A powered rehabilitation glove curls the wearer's thumb from its back. This piece is the back of the thumb's end, between the thumb and the actuator's carrier. Datum: the middle of its rear edge, y toward the tip.

- The rear edge meets the next length of the glove's back, which is 26 mm wide and 2 mm thick.
- Below it a pocket holds the thumb. The pocket is 22 mm wide inside and 26 mm outside, and ends in a half round whose outermost point is at y = 45 mm.
- Carrier seats 18 mm wide are fixed on top, centred at y = 0, 14 and 28 mm. The last reaches y = 39 mm, and its front corners are rounded at 2 mm.
- Between seats the piece bends 27.5° and lengthens by about 3.8 mm in every 14 mm, with little resistance.
- It is worn against the skin.
- 50,000 a year.

The piece must stretch by about a quarter on average (3.8 mm in 14) and still hold a seam, so it is 2 mm super-stretch faced neoprene. It is flat, and a steel-rule die cuts it from the roll in one stroke.

The outline follows the pocket: 26 mm wide and 45 mm long, with front corners rounded at 12.9 mm so that the end is practically a half circle. Cloth and pocket edges then lie together all the way round and can be overlocked in one run. The rounded end still leaves about 2.4 mm outside the last seat's front corners, enough for a 1.6 mm wide overlock. The rear edge is straight and square, to butt against the next length without a lump under the seat that covers the seam.

The part in build123d (millimetres):

```python
"""Thumb tip cloth."""

from build123d import *

CLOTH = 2
POCKETS = {"finger": (20, 17), "little": (18, 15), "thumb": (22, 19)}  # clear width and height at the mouth
TIP_REACH = {"finger": 18, "little": 18, "thumb": 17}  # fingertip beyond the middle of the tip cap
PITCH = 14
DOWN = (0, 0, -1)


def outline(corners, plane=Plane.XY):
    """A sketch through corners (x, y) or (x, y, radius)."""
    with BuildSketch(plane) as sketch:
        Polygon(*[corner[:2] for corner in corners], align=None)
        for corner in corners:
            if len(corner) == 3:
                fillet(sketch.vertices().sort_by_distance((*corner[:2], 0))[0], corner[2])
    return sketch.sketch


def both_sides(half):
    return [*half, *[(-x, *rest) for x, *rest in reversed(half)]]


TIP_CLOTH_L = {size: 2 * PITCH + reach for size, reach in TIP_REACH.items()}


def half_width(size):
    return POCKETS[size][0] / 2 + CLOTH


def tip_corners(size):
    half = half_width(size)
    return both_sides([(half, 0), (half, TIP_CLOTH_L[size], half - 0.1)])


corners = tip_corners("thumb")
thickness = CLOTH

with BuildPart() as cloth:
    extrude(outline(corners), thickness, dir=DOWN)

result = cloth.part
```
